The upper arm of an industrial robot has an opening in each side, near the elbow. One side holds a belt drive, the other cables. We need a cover that fits either side, 8,000 a year.

Positions are (across, up) in mm from the elbow axis, on the arm's flat side face.

- The face's outline is a band round three circles: radius 49 at (0, 0) and radius 23 at (±22, −152).
- Six M4 threads, 7.5 deep, lie at (±31, 31), (±41.7, −80) and (±23.6, −169.7).
- A 1 mm rubber gasket lies on the rim and is squeezed to 0.8.
- The belt drive stands 16 mm out of the face. Its largest pulley has a radius of 20 at (−8, −132); the belt reaches 19 round the elbow axis. The cables stay within the same height.
- Coolant splashes it, and it must keep out water at 1 m depth (10 kPa).
- Screw heads must not stand proud and catch cables.

The face and its threads are symmetric about the arm's centreline, so one symmetric cover serves both sides and needs one die. At 8,000 a year I die-cast it in A380 with a 2 mm wall.

The cover is 18 mm high. Inside that leaves 16 mm, and the squeezed gasket adds 0.8, so the pulley clears the crown by 0.8 mm. The sides lean 10° for easy release, and a 14 mm radius rounds them into the crown. The flat inside still spans the pulley.

Water at 10 kPa is a light load. Even a flat strip 98 mm wide, simply supported, would see 0.75 × 0.01 × 98² / 2² = 18 MPa.

Six M4 × 10 screws sit in recesses that open toward the rim. Each clamps a 3.2 mm ledge and the gasket, which leaves 6 mm in the thread. The recess walls have 3.5° of draft.

The part in CadQuery (millimetres):

```python
"""Arm cover: x across, y up, z outward from the rim that lies on the gasket. The elbow axis is at x = 0, y = 330."""

import math
import cadquery as cq

UPPER_ARM = 330
COVER_WALL = 2
LEDGE = 3.2  # under a cover screw's head
SCREW_INSET = 5.2  # cover screws, from the cover's edge
SCREW = 4
CLEARANCE = 4.5
ARM_CHEEK = ((0, UPPER_ARM, 49), (-22, 178, 23), (22, 178, 23))
ARM_COVER_DEEP = 18


def polar(r, degrees):
    return r * math.cos(math.radians(degrees)), r * math.sin(math.radians(degrees))


def wrap_angles(circles):
    """For a band laid anticlockwise round circles (x, y, r): the angle at which it leaves each."""
    pairs = zip(circles, (*circles[1:], circles[0]))
    return [math.degrees(math.atan2(b[1] - a[1], b[0] - a[0]) - math.acos((a[2] - b[2]) / math.dist(a[:2], b[:2]))) for a, b in pairs]


def on_circle(circle, degrees, inset=0):
    x, y = polar(circle[2] - inset, degrees)
    return circle[0] + x, circle[1] + y


def band(circles, z, inset=0):
    """The outline of a band laid round the circles, at height z."""
    leaves = wrap_angles(circles)
    outline = cq.Workplane("XY", origin=(0, 0, z)).moveTo(*on_circle(circles[0], leaves[-1], inset))
    for k, circle in enumerate(circles):
        start, end = leaves[k - 1], leaves[k]
        middle = start + (end - start) % 360 / 2
        outline = outline.threePointArc(on_circle(circle, middle, inset), on_circle(circle, end, inset))
        if k < len(circles) - 1:
            outline = outline.lineTo(*on_circle(circles[k + 1], end, inset))
    return outline.close().val()


def drafted(circles, z0, z1, degrees, inset=0):
    """The band's outline, narrowing from z0 to z1."""
    far = inset + abs(z1 - z0) * math.tan(math.radians(degrees))
    return cq.Workplane(obj=cq.Solid.makeLoft([band(circles, z0, inset), band(circles, z1, far)], True))


def dome(circles, deep, wall=0):
    return drafted(circles, 0, deep - wall, 10, wall).faces(">Z").edges().fillet(14 - wall)


# each cover screw: x, y and the direction of the nearest edge
ARM_COVER_HALF = (
    (*on_circle(ARM_CHEEK[0], 45, SCREW_INSET), 45),
    (41.7, 250, wrap_angles(ARM_CHEEK)[2]),
    (*on_circle(ARM_CHEEK[2], -85, SCREW_INSET), -85),
)
ARM_COVER_POINTS = (*ARM_COVER_HALF, *((-x, y, 180 - a) for x, y, a in ARM_COVER_HALF))

outside = dome(ARM_CHEEK, ARM_COVER_DEEP)
room = dome(ARM_CHEEK, ARM_COVER_DEEP, COVER_WALL)

# Each recess opens toward the rim, and has a wall behind it.
notches = []
for x, y, outward in ARM_COVER_POINTS:
    dx, dy = polar(12, outward)
    notches.append(((x, y, SCREW + 0.1), (x + dx, y + dy, SCREW + 3)))

for notch in notches:
    room = room.cut(drafted(notch, 0, ARM_COVER_DEEP + 1, -3.5, -1.5))

result = outside.cut(room)
for notch in notches:
    x, y, _ = notch[0]
    hole = cq.Solid.makeCone(CLEARANCE / 2, (CLEARANCE + 0.4) / 2, LEDGE, cq.Vector(x, y, 0))
    result = result.cut(cq.Workplane(obj=hole)).cut(drafted(notch, LEDGE, ARM_COVER_DEEP + 1, -3.5))
```
